When a lab uses only one tube, this plug closes the spare port of its solvent bottle cap. The port is cut in PTFE: 1/4-28 UNF for 7 mm below the mouth, then 5.5 mm across down to a flat floor at 8.4 mm, which has a 3.3 mm hole in its middle leading to the bottle. Nothing else lies in the port, the plug must seal by finger at about 0.11 N m against solvent splashes and slight vapour pressure, it is autoclaved at 121 °C, and one goes with each of 20,000 caps a year.

With no washer in the port, the plug has to seal on the PTFE floor itself. Its tip carries a narrow land, 3.9 to 4.4 mm across, which falls between the 3.3 mm hole and the 5.5 mm wall. Finger torque gives 110 / (0.2 × 6.35) = 87 N on 3.3 mm², about 27 MPa, so the land beds into the softer floor. Nothing on the plug stops it first, so the land can bed by about 0.2 mm.

PFA stands the solvents and the autoclave and can be injection moulded. Split jaws form the thread, but the tip comes from one seamless cavity, since a parting line across the land would leak.

The shank is cored from the head to 6 mm below the port's mouth, which thins the section and leaves 2.2 mm of closed end. A three-lobed head gives the grip and stays 3.3 mm clear of the port's mouth.

CAD program (OpenSCAD, mm):

```openscad
// Blind plug.

$fn = 96;

UNF_D = 6.35;
PORT_DEPTH = 8.4;
MALE_THREAD = 5.6;
TUBE_BORE = 3.3;  // the hole in the port's floor
HEAD_Z = [3.3, 4.3, 9.9];
LOBE_R = 4.65;
FLANK_R = 3.2;
HEAD_BORE = 4.4;
HEAD_TAPER = 0.6;
HEAD_ROUND = 0.2;
SCOOP_AT = 7.8;
SCOOP_R = [4.65, 5.05];
NECK_D = 6.1;
THREAD_TOP = 2.6;
TIP_D = 4.8;
TIP_LAND = [3.9, 4.4];
TIP_BITE = 0.2;  // the narrow land beds this deep in the port's floor
TIP_Z = -PORT_DEPTH - TIP_BITE;
TIP_BACK = -PORT_DEPTH + TIP_BITE;
TIP_ROOT = -MALE_THREAD - 0.6;
PLUG_FLOOR = -6;
AIR_BORE = 2;

neck = HEAD_Z[0];
under = HEAD_Z[1];
top = HEAD_Z[2];
eps = 0.01;

// Section of the plug's end, from the axis over the land to the start of the thread.
function sealing_tip() = [
    [0, TIP_BACK], [TUBE_BORE / 2, TIP_BACK], [TIP_LAND[0] / 2, TIP_Z], [TIP_LAND[1] / 2, TIP_Z],
    [TIP_D / 2 - 0.03, TIP_BACK], [TIP_D / 2, TIP_ROOT], [UNF_D / 2, -MALE_THREAD]
];

// Section of a side of the head, leaning from r0 at the neck to r1 at the top, with its top edge rounded.
function side(r0, r1, steps = 12) =
    let (lean = atan((r0 - r1) / (top - neck)),
         centre = r1 - HEAD_ROUND * (1 - sin(lean)) / cos(lean))
    concat(
        [[r0, neck]],
        [for (i = [steps:-1:0])
            let (a = 90 - (90 - lean) * i / steps)
            [centre + HEAD_ROUND * cos(a), top - HEAD_ROUND * (1 - sin(a))]]
    );

// Everything within one flat side of the head, at distance r from the axis.
module flat_side(r, angle) {
    points = side(r, r - (top - neck) * tan(HEAD_TAPER));
    rotate([90, 0, angle])
        linear_extrude(4 * LOBE_R, center = true)
            polygon(concat([[-2 * LOBE_R, neck]], points, [[-2 * LOBE_R, top]]));
}

// Conical hollow in a flank, flared at the top by the rounded edge.
module scoop() {
    points = [for (p = side(SCOOP_AT - SCOOP_R[0], SCOOP_AT - SCOOP_R[1])) [SCOOP_AT - p[0], p[1]]];
    rotate_extrude()
        polygon(concat(
            [[0, neck - eps], [SCOOP_R[0], neck - eps]],
            points,
            [[points[len(points) - 1][0], top + eps], [0, top + eps]]
        ));
}

module head() {
    difference() {
        intersection_for (a = [0, 120, 240]) {
            intersection() {
                flat_side(LOBE_R, a);
                flat_side(FLANK_R, a + 60);
            }
        }
        for (a = [60, 180, 300])
            rotate([0, 0, a]) translate([SCOOP_AT, 0, 0]) scoop();
        // slanted underside
        rotate_extrude()
            polygon([[NECK_D / 2, neck - eps], [LOBE_R + 0.2, neck - eps],
                     [LOBE_R + 0.2, under], [NECK_D / 2, neck]]);
    }
}

module shank() {
    rotate_extrude()
        polygon(concat(
            sealing_tip(),
            [[UNF_D / 2, THREAD_TOP], [NECK_D / 2, THREAD_TOP + 0.2], [NECK_D / 2, neck], [0, under]]
        ));
}

module bore() {
    rotate_extrude()
        polygon([[0, PLUG_FLOOR], [AIR_BORE / 2, PLUG_FLOOR], [TUBE_BORE / 2 + 0.09, under],
                 [HEAD_BORE / 2, top], [HEAD_BORE / 2, top + eps], [0, top + eps]]);
}

difference() {
    union() {
        head();
        shank();
    }
    bore();
}
```
